- Last gear of a small drive; it turns the output shaft both ways at up to 75 rpm.
- Datum: the upper face of the shaft's top ball bearing, level with the housing floor round it.
- Pinion: steel, 13 teeth, module 0.8, 20°, profile shift +0.3, from 0.15 to 8.1 mm up; axis 26.8 mm away; ratio 54 to 13.
- Shaft: straight knurl, 7.6 mm, from the datum up; a groove for a retaining clip starts at 6.9 mm.
- Bearing: inner ring 8 to 10.6 mm across; only this ring may be touched.
- Housing: wall at a radius of 22.7 mm, lid at 9.3 mm.
- Torque 1.0 N m, peak 2.0; no play on the shaft when it reverses.
- Runs in grease; 100,000 a year.

Two newton metres at the 21.6 mm pitch radius put 93 N on a tooth. On a 7.4 mm face that is about 93 / (7.4 x 0.8 x 0.4) = 39 MPa, which glass-filled nylon stands for short peaks. Moulding then gives teeth, bore and hub in one shot with no cutting.

The 54 teeth carry a profile shift of -0.3 to suit the pinion. They leave about 0.5 mm to the housing wall. A rim of 2.4 mm, a 2 mm web and six 1.2 mm ribs hold them to a 14 mm hub, without thick spots that would sink or warp.

The bore is 7.53 mm, so the shaft's knurl bites into it and takes the torque without play. A foot 10.5 mm across and 0.7 mm high stands on the bearing's inner ring only and keeps the rest off the housing floor. The hub ends 0.1 mm under the clip.

The model, in CadQuery:

```python
"""Output gear. The datum, the bearing's upper face, lies at z = 35 (DECK); up is +z."""

import math
import cadquery as cq

RIB = 1.2


def polar(radius, angle):
    return (radius * math.cos(math.radians(angle)), radius * math.sin(math.radians(angle)))


SPUR_M = 0.8
GEAR_TEETH = 54
SPUR_SHIFT = 0.3
SPUR_THINNING = 0.08
PRESSURE = 20
GEAR_Z = 35.7
GEAR_W = 7.4
GEAR_RIM_R = 18
GEAR_HUB_D = 14
GEAR_WEB = 2
DECK = 35
BEARING_INNER = 10.6
SHAFT_KNURL = 7.6
KNURL_TIGHT = 0.07
EDGE = 0.4
CLIP_Z = 41.9


def drum(d, z0, z1):
    """A plain round between two heights."""
    return cq.Workplane("XY", origin=(0, 0, z0)).circle(d / 2).extrude(z1 - z0)


def teeth_plan(z, module, teeth, thinning, shift=0):
    """Involute teeth, one of them centred on +x, drawn at the height z."""
    pitch, pressure = module * teeth / 2, math.radians(PRESSURE)
    base, root, tip = pitch * math.cos(pressure), pitch + (shift - 1.25) * module, pitch + (shift + 1) * module
    thickness = module * (math.pi / 2 + 2 * shift * math.tan(pressure)) - thinning

    def involute(r):
        a = math.acos(min(base / r, 1))
        return math.tan(a) - a

    def half(r):
        return math.degrees(thickness / (2 * pitch) + involute(pitch) - involute(r))

    step, mid = 360 / teeth, (root + tip) / 2
    plan = cq.Workplane("XY", origin=(0, 0, z)).moveTo(*polar(root, -half(root)))
    for middle in (k * step for k in range(teeth)):
        plan = (
            plan.threePointArc(polar(mid, middle - half(mid)), polar(tip, middle - half(tip)))
            .lineTo(*polar(tip, middle + half(tip)))
            .threePointArc(polar(mid, middle + half(mid)), polar(root, middle + half(root)))
            .threePointArc(polar(root, middle + step / 2), polar(root, middle + step - half(root)))
        )
    return plan.close()


web = GEAR_Z + (GEAR_W - GEAR_WEB) / 2
ribs = (
    cq.Workplane("XY", origin=(0, 0, GEAR_Z))
    .polarArray((GEAR_RIM_R + GEAR_HUB_D / 2) / 2, 0, 360, 6)
    .rect(GEAR_RIM_R - GEAR_HUB_D / 2 + 1, RIB)
    .extrude(web - GEAR_Z)
)

result = (
    teeth_plan(GEAR_Z, SPUR_M, GEAR_TEETH, SPUR_THINNING, -SPUR_SHIFT)
    .extrude(GEAR_W)
    .cut(drum(2 * GEAR_RIM_R, GEAR_Z, web))
    .cut(drum(2 * GEAR_RIM_R, web + GEAR_WEB, GEAR_Z + GEAR_W))
    .union(drum(GEAR_HUB_D, GEAR_Z, CLIP_Z - 0.1))
    .union(drum(BEARING_INNER - 0.1, DECK, GEAR_Z))  # rests on the bearing's inner ring only
    .union(ribs)
    .cut(drum(SHAFT_KNURL - KNURL_TIGHT, DECK, CLIP_Z))
    .faces("<Z")
    .edges(cq.selectors.RadiusNthSelector(0))
    .chamfer(EDGE)
)
```
